- Frame and clean housing of a 2.5-inch disk drive. Datum (x,y,z), mm: plug end, centreline, cover side.
- Carrier: M3 at x 14/90.6, y ±30.86, face z 14.8; side M3 at z 11.8. Outline 100.45×70.1.
- Spindle (39,0): 65 mm disks, z 2.2–8.2; bearing sleeve 6.97; stator bore 9.04; wiring plug 3.4 at (44.3,5.3).
- Pivot (78,10): 4.03 press-fit post, shoulder z 9.4. Arms: z 1.1–9.3.
- Magnet yokes: x 62–98, y 3–32, to z 12.6; M2 at (69,25), (94.3,6.2), (94.5,25.2), screwed from outside, under 0.1 mm seals.
- Head ramp: M2 at (73.7,-29.5), z 5.4; 1.45 peg at (63.6,-29.7).
- Cover: M2 at x 3.2/57.4/97.2, y ±31.6, z 2; gasket face z 2.85.
- Air filter 10.3×7×2.2, on edge, held by its ends: centre (11,28), length in line with the spindle, z 1.8–8.8.
- Cable header, neck 3.5×9.5, at (88.4,-15.7): M2 at y ±10.8 from it, z 5.6.
- Board, z 12.8: M2 at (57.4,18.1), (57.4,-30.05), (96,-30.05); plug ears, z 11.8: (2.3,±30.05).
- SAS plug: centre y -4.8, body from z 9.1. Its receptacle's guide posts, 40.4 across, reach x 6.4.
- 5–55 °C, 350 g shock, 2,000,000 yearly.

So many seats must agree in position that one piece should carry them all. At two million a year that means a die casting, in aluminium A380, with only seats, bores and threads machined. A black coat covers the rest.

The parting plane is at z 10. Inner walls have 1.5° draft, and the bearing, pivot and ramp seats get 0.3 mm of stock.

The general floor is 1.2 mm thick, from z 9.6 to 10.8. Under most of the disk area it rises to z 8.8, which stiffens it and leaves 0.6 mm below the last disk. The chamber wall stands 0.5 mm outside the disks at the floor.

The yokes reach z 12.6, so that corner is raised to 14.6 for a 2 mm roof. Its M3 hole opens 0.2 mm low, and the rail beside it at 14.8 takes the carrier. Elsewhere bosses and rails bring the holes up to the mounting face.

Six cover seats stand 0.85 mm above the gasket face, so they, and not the screws, set the squeeze.

CAD program (build123d, mm):

```python
"""Base."""

from math import atan2, degrees, dist, radians, tan
from build123d import *

LENGTH, WIDTH, HEIGHT = 100.3, 69.9, 14.8  # the standard's height is 14.5 to 15
MOUNT_X, MOUNT_Y, SIDE_Z = (14, 90.6), 30.86, HEIGHT - 3
MOUNTS = [(x, s * MOUNT_Y) for x in MOUNT_X for s in (1, -1)]
MOUNT_THREAD, SIDE_THREAD, MOUTH = 3.4, 3.5, 0.35
THREADS = {3: (2.5, 0.5), 2: (1.6, 0.4), 1.6: (1.25, 0.35)}  # tap drill, pitch
NOSE, BODY_Y, CORNER_R, DRAFT, STOCK = 0.2, 34.65, 2.5, 1.5, 0.3
SEAT, RIM, PARTING, DECK, PLATFORM = 2, 2.85, 10, 10.8, 14.6  # cover seats, gasket face, parting plane, face under the board, raised corner
SHELF, FLOOR, POCKET_Z, WELL_Z, WALL = 8.8, 9.6, 12.6, 11, 1.2
RAIL, BOSS_R, PAD, BUMPER = 1.35, 2.6, 5.9, 6
PAD_X, BUMPER_X, NOTCH_X = (14.4, 90.3), (20, 84.7), (7.9, 93.2)
PLATFORM_EDGE = [(58.2, 40), (58.2, 23.3), (63.4, 18), (77.2, 18), (83.5, 14.6), (85.3, 12), (85.3, 1.3), (105, 1.3), (105, 40)]
BAY = [(61, 32.4), (61, 20), (50, -25), (60.5, -29), (64, -32.4), (91.8, -32.4), (98.3, -25.9), (98.3, 25.9), (91.8, 32.4)]
POCKET = [(62, 32), (62, 24.6), (67, 19.5), (77.5, 19.5), (84.4, 15.8), (86.8, 12.5), (86.8, 2.7), (97.9, 2.7),
          (97.9, 25.7), (95.6, 28), (87.4, 28), (87.4, 32)]
COVER_SCREWS = [(x, s * 31.6) for x in (3.2, 57.4, 97.2) for s in (1, -1)]
SEALS_SMALL = [(94.9, 25.9), (94.3, 6.2)]
HEAD_D = 3.6
CLEAR_M2 = 2.2
BOARD_Z = HEIGHT - 2
PLUG_SCREWS = [(2.3, 30.05), (2.3, -30.05)]
BOARD_SCREWS = [(57.4, 18.1), (57.4, -30.05), (96, -30.05)]
TONGUE_Z = HEIGHT - 2.9
TONGUE_L = 4.55
GUIDE_ROOM = 7
EAR_T = 1
SPINDLE, SHROUD_R, CHANNEL_R, PORT = (39, 0), 33, 4, 1.8
FILTER_SLOT = 1.7
FILTER_GRIP = 1.4
RING_D = 24
SLEEVE_D = 7
COLLAR_D, COLLAR_Z, STATOR_Z, WELL_R = 9, 6, 9.2, 10
MOTOR_HEADER = (44.3, 5.3)
MOTOR_HEADER_D = 3.5
PIVOT = (78, 10)
PARK = 247
POST_D = 4
POST_SEAT = 9.4
POST_END = 12.3
YOKE_POSTS, YOKE_SCREW, SINK_Z = [(69, 25), SEALS_SMALL[1]], (94.5, 25.2), POCKET_Z + 1.1
RAMP_SCREW = (38, 11.5)
RAMP_Z = 5.4
RAMP_PEG = (42.15, 2.2)
PEG_D = 1.5
PEG_DEPTH = 1.3
HEAD_HEADER = (88.4, -15.7)
BRACKET_Z = 5.6
BRACKET_SPAN = 21.6
WINDOW = (4, 10)
BRACKET_SCREWS = [(HEAD_HEADER[0], HEAD_HEADER[1] + s * BRACKET_SPAN / 2) for s in (1, -1)]
MOTOR = Pos(*SPINDLE)
ARM = Pos(*PIVOT) * Rot(Z=PARK)
FLIP = Rot(X=180)
RAMP_BOSS, PEG_HOLE = (tuple((ARM * Pos(*p)).position)[:2] for p in (RAMP_SCREW, RAMP_PEG))
CHANNEL = (SPINDLE[0] - SHROUD_R + CHANNEL_R, SHROUD_R - CHANNEL_R)
FILTER = MOTOR * Rot(Z=degrees(atan2(CHANNEL[1], CHANNEL[0] - SPINDLE[0])))
FILTER_R = (SHROUD_R + 1.5, dist(SPINDLE, CHANNEL) + CHANNEL_R - 0.2)
UP = (Align.CENTER, Align.CENTER, Align.MIN)


def level(z):
    return Plane.XY.offset(z)


def block(x, y, z, mode=Mode.ADD):
    """A box between two values on each axis."""
    with Locations((min(x), min(y), min(z))):
        Box(*(abs(b - a) for a, b in (x, y, z)), align=Align.MIN, mode=mode)


def rod(d, z0, z1, places=((0, 0),), mode=Mode.ADD):
    with Locations(*[(x, y, min(z0, z1)) for x, y in places]):
        Cylinder(d / 2, abs(z1 - z0), align=UP, mode=mode)


def rounded(points, r):
    with BuildSketch() as shape:
        Polygon(*points, align=None)
        fillet(shape.vertices(), r)
    return shape.sketch


def discs(r, places):
    with BuildSketch() as shape:
        with Locations(*places):
            Circle(r)
    return shape.sketch


def sector(r0, r1, a0, a1, corner):
    with BuildSketch() as shape:
        with BuildLine():
            outer, inner = (CenterArc((0, 0), r, a0, a1 - a0) for r in (r1, r0))
            Line(outer @ 0, inner @ 0)
            Line(outer @ 1, inner @ 1)
        make_face()
        fillet(shape.vertices(), corner)
    return shape.sketch


def drafted(sketch, z0, z1, angle=DRAFT, edge=0):
    """Prisms that narrow from z0 to z1, where their edge may be rounded."""
    way, prisms = (0, 0, 1 if z1 > z0 else -1), []
    for face in sketch.faces():
        with BuildPart() as prism:
            extrude(Pos(Z=z0) * face, abs(z1 - z0), dir=way)
            draft(prism.faces().filter_by(Plane.XY, reverse=True), Plane((0, 0, z0), z_dir=way), angle)
            if edge:
                fillet(prism.faces().sort_by(Axis((0, 0, 0), way))[-1].edges(), edge)
        prisms.append(prism.solid())
    return Part(prisms)


def turned(*profile):
    """A solid of revolution about z, from (diameter, z) points."""
    with BuildPart() as piece:
        with BuildSketch(Plane.XZ):
            Polygon(*[(d / 2, z) for d, z in profile], align=None)
        revolve(axis=Axis.Z)
    return piece.part


def ring(outer, inner, z0, z1):
    return turned((inner, z0), (outer, z0), (outer, z1), (inner, z1))


def flat(sketch, t, z=0):
    with BuildPart() as piece:
        with BuildSketch(level(z)):
            add(sketch)
        extrude(amount=t)
    return piece.part


def tapped(d, depth, mouth=0, point=140):
    """A blind tapped hole along +z, with the drill's run-on and point."""
    drill, pitch = THREADS[d]
    end = depth + 1.5 * pitch + 0.05
    lead = [(d + 2 * mouth + 1, -0.5), (d, mouth)] if mouth else [(d, -0.5)]
    return turned((0, -0.5), *lead, (d, depth), (drill, depth), (drill, end), (0, end + drill / 2 / tan(radians(point / 2))))


def chamber(channel=True):
    """The room for disks and actuator, at the floor, with the filter's channel in one corner."""
    with BuildSketch() as room:
        with Locations(SPINDLE):
            Circle(SHROUD_R)
            if channel:
                Rectangle(SHROUD_R, SHROUD_R, align=(Align.MAX, Align.MIN))
        add(rounded(BAY, 3))
        if channel:
            fillet(room.vertices().group_by(Axis.X)[0].sort_by(Axis.Y)[-1], CHANNEL_R)
        fillet([v for v in room.vertices() if v.X > 50 and abs(dist((v.X, v.Y), SPINDLE) - SHROUD_R) < 0.01], 1.5)
    return room.sketch


def grown(sketch, by):
    with BuildSketch() as shape:
        add(sketch)
        offset(amount=by)
    return shape.sketch


def window():
    with BuildSketch() as shape:
        RectangleRounded(*WINDOW, 1)
    return shape.sketch


def make_core():
    """The inside of the base: chamber, magnet pocket and motor well."""
    with BuildPart() as core:
        add(drafted(grown(chamber(), (FLOOR - 1) * tan(radians(DRAFT))), 1, FLOOR, edge=0.3))
        add(drafted(rounded(POCKET, 1.2), FLOOR, POCKET_Z, edge=0.3))
        add(drafted(discs(WELL_R, [SPINDLE]), FLOOR, WELL_Z, 5, 0.3))
    return core.part


def plug_room():
    """The steps that clear the SAS receptacle and the tips of its guide posts."""
    with BuildPart() as room:
        for half, x, z in ((27, TONGUE_L + 0.3, TONGUE_Z - 3.1), (26.5, GUIDE_ROOM, TONGUE_Z - 1.9)):
            add(drafted(rounded([(-3, -half), (x, -half), (x, half), (-3, half)], 0.8), DECK, z, 3))
    return room.part


def corner(inset):
    """The corner beside the disks on the filter's side, so far inside its walls."""
    with BuildSketch() as shape:
        with Locations(SPINDLE):
            Rectangle(SHROUD_R - inset, SHROUD_R - inset, align=(Align.MAX, Align.MIN))
    return shape.sketch


def make_casting():
    with BuildSketch() as plan:
        with Locations(((LENGTH + NOSE) / 2, 0)):
            RectangleRounded(LENGTH - NOSE, 2 * BODY_Y, CORNER_R)
    with BuildSketch() as bumpers:
        with Locations(*[(x, s * (WIDTH / 2 - 0.7)) for x in BUMPER_X for s in (1, -1)]):
            Rectangle(BUMPER, 1.4)
    with BuildSketch() as pads:
        with Locations(*[(x, s * (WIDTH / 2 - (RAIL + 0.3) / 2)) for x in PAD_X for s in (1, -1)]):
            Rectangle(PAD, RAIL + 0.3)
    with BuildSketch() as rails:
        add(pads.sketch)
        with Locations(*[(sum(MOUNT_X) / 2, s * (BODY_Y - RAIL / 2)) for s in (1, -1)]):
            Rectangle(MOUNT_X[1] - MOUNT_X[0], RAIL)
        for x, y in MOUNTS[:2] + MOUNTS[3:]:
            with Locations((x, y)):
                Circle(BOSS_R)
                Rectangle(2 * BOSS_R, 3, align=(Align.CENTER, Align.MIN if y > 0 else Align.MAX))
        fillet([v for v in rails.vertices() if abs(abs(v.Y) - BODY_Y + RAIL) < 0.01 and 14 < v.X < 90], 0.5)
    with BuildSketch() as platform:
        add(rounded(PLATFORM_EDGE, 1.5))
        add(plan.sketch, mode=Mode.INTERSECT)
    with BuildSketch() as relief:  # the cover lies on six seats; between them is room for the gasket
        Rectangle(3 * LENGTH, 2 * WIDTH)
        for x, y in COVER_SCREWS:
            out = 0 if 10 < x < 90 else 2 if x > 90 else -2
            with Locations((x + out, y * 1.06)):
                RectangleRounded(3.4 + 2 * abs(out), 7.2, 1.65, mode=Mode.SUBTRACT)
    with BuildSketch() as shroud:  # carries the wall on past the filter, between two ports; a slot grips each end of the filter
        add(corner(PORT))
        with Locations(SPINDLE):
            Circle(FILTER_R[0] + FILTER_GRIP, mode=Mode.INTERSECT)
            Circle(SHROUD_R, mode=Mode.SUBTRACT)
        fillet(shroud.vertices(), 0.7)
        with Locations(FILTER):
            with Locations((FILTER_R[1] - FILTER_GRIP, 0)):
                RectangleRounded(2.6, FILTER_SLOT + 2.8, 0.5, align=(Align.MIN, Align.CENTER))
            with Locations((sum(FILTER_R) / 2, 0)):
                Rectangle(FILTER_R[1] - FILTER_R[0], FILTER_SLOT, mode=Mode.SUBTRACT)
    with BuildSketch() as hollow:  # lightens the other corner, outside the gasket
        add(corner(0.2).mirror(Plane.XZ))
        with Locations(SPINDLE):
            Circle(SHROUD_R + 1.7, mode=Mode.SUBTRACT)
        fillet(hollow.vertices(), 1.2)
    with BuildSketch() as shelf:  # the floor comes close under the disks, and is thicker over blind holes
        add(MOTOR * sector(RING_D / 2 + 0.6, SHROUD_R - 1.8, 25, 280, 2))
        add(rounded([(5, -33.8), (24, -33.8), (24, 33.8), (5, 33.8)], 0.5))
    with BuildSketch() as backing:
        add(rounded([(87.8, 28.4), (99.3, 28.4), (99.3, 33.4), (87.8, 33.4)], 1))
        mirror(about=Plane.XZ)
    with BuildSketch() as web:  # ties the ramp's boss to the wall
        with Locations(RAMP_BOSS):
            Rectangle(3.6, 3.8, align=(Align.CENTER, Align.MAX))
    with BuildPart() as casting:
        for shape, z in (plan, SEAT), (bumpers, RIM), (pads, SIDE_Z - 2.6):
            add(drafted(shape.sketch, PARTING, z, 1))
        for shape, z, edge in (plan, DECK, 0.7), (bumpers, DECK, 0), (rails, HEIGHT, 0.2), (platform, PLATFORM, 0.3):
            add(drafted(shape.sketch, PARTING, z, edge=edge))
        add(drafted(discs(2, PLUG_SCREWS), DECK, BOARD_Z - EAR_T, 3))
        add(drafted(discs(2.3, BOARD_SCREWS), DECK, BOARD_Z, 3))
        add(drafted(discs(WELL_R + WALL, [SPINDLE]), DECK, WELL_Z + WALL, 5, 0.4))
        add(drafted(discs(3.8, [PIVOT]) + discs(1.9, [PEG_HOLE]), DECK, POST_END + 0.1, 3, 0.4))
        add(flat(relief.sketch, RIM), mode=Mode.SUBTRACT)
        for x in NOTCH_X:  # notches at the cover's edge
            for s in (1, -1):
                block((x - 1.8, x + 1.8), (s * (BODY_Y - 0.4), s * WIDTH), (RIM, RIM + 1), Mode.SUBTRACT)
        add(plug_room(), mode=Mode.SUBTRACT)
        add(drafted(rounded([(1.7, -26), (4.4, -26), (4.4, 26), (1.7, 26)], 1.2), RIM, 7.5, 3), mode=Mode.SUBTRACT)
        add(make_core(), mode=Mode.SUBTRACT)
        add(drafted(shelf.sketch, FLOOR, SHELF, 6))
        add(drafted(backing.sketch, FLOOR, FLOOR - 0.6, 6))
        add(drafted(shroud.sketch, SHELF, RIM))
        add(drafted(hollow.sketch, RIM, SHELF, 2, 0.3), mode=Mode.SUBTRACT)
        add(drafted(discs(COLLAR_D / 2 + 0.6, [SPINDLE]), WELL_Z, COLLAR_Z - STOCK, 2))
        add(drafted(discs(3.3, [PIVOT]), FLOOR, POST_SEAT - STOCK, 3))
        add(drafted(discs(2.4, [RAMP_BOSS]), FLOOR, RAMP_Z - STOCK, 3))
        add(drafted(web.sketch, FLOOR, RAMP_Z + 0.4, 3))
        add(drafted(discs(2.3, BRACKET_SCREWS), FLOOR, BRACKET_Z, 3))
        add(drafted(discs(SLEEVE_D / 2 - STOCK, [SPINDLE]), COLLAR_Z - STOCK, WELL_Z + WALL, 3), mode=Mode.SUBTRACT)
        deck = casting.faces().filter_by_position(Axis.Z, DECK - 0.01, DECK + 0.01).sort_by(SortBy.AREA)[-1]
        fillet(deck.inner_wires().edges(), 0.5)
        add(drafted(Pos(*HEAD_HEADER) * window(), FLOOR, DECK, 3), mode=Mode.SUBTRACT)
    return casting.part


INNER_TAPS = [(p, SEAT, 4.1) for p in COVER_SCREWS] + [(RAMP_BOSS, RAMP_Z, 3.5)] + [(p, BRACKET_Z, 3.2) for p in BRACKET_SCREWS]
OUTER_TAPS = [(p, BOARD_Z - EAR_T, 2.7) for p in PLUG_SCREWS] + [(p, BOARD_Z, 2.6) for p in BOARD_SCREWS]
MOUNT_TAPS = [(p, z, z - HEIGHT + MOUNT_THREAD) for p, z in zip(MOUNTS, (HEIGHT, HEIGHT, PLATFORM, HEIGHT))]  # at the raised corner the carrier bears on the rail beside the hole

with BuildPart() as base:
    add(make_casting())
    with Locations(MOTOR):
        add(ring(14, COLLAR_D, SEAT, STATOR_Z), mode=Mode.SUBTRACT)
    for place, d, z in ((SPINDLE, 12, COLLAR_Z), (PIVOT, 8, POST_SEAT), (RAMP_BOSS, 4.8, RAMP_Z)):
        rod(d, z - 1, z, [place], Mode.SUBTRACT)
    for place, d in ((SPINDLE, SLEEVE_D), (PIVOT, POST_D), (MOTOR_HEADER, MOTOR_HEADER_D)):
        rod(d, SEAT, HEIGHT, [place], Mode.SUBTRACT)
    rod(PEG_D, SHELF, FLOOR + PEG_DEPTH, [PEG_HOLE], Mode.SUBTRACT)
    rod(CLEAR_M2, POCKET_Z, HEIGHT, YOKE_POSTS + [YOKE_SCREW], Mode.SUBTRACT)
    rod(HEAD_D + 0.4, SINK_Z, HEIGHT, YOKE_POSTS + [YOKE_SCREW], Mode.SUBTRACT)
    holes = [Pos(*p, z) * tapped(2, depth) for p, z, depth in INNER_TAPS]
    holes += [Pos(*p, z) * FLIP * tapped(2, depth, point=180) for p, z, depth in OUTER_TAPS]
    holes += [Pos(*p, z) * FLIP * tapped(3, depth, MOUTH) for p, z, depth in MOUNT_TAPS]
    holes += [Pos(x, s * WIDTH / 2, SIDE_Z) * Rot(X=90 * s) * tapped(3, SIDE_THREAD, MOUTH) for x in MOUNT_X for s in (1, -1)]
    add(holes, mode=Mode.SUBTRACT)

result = base.part
```
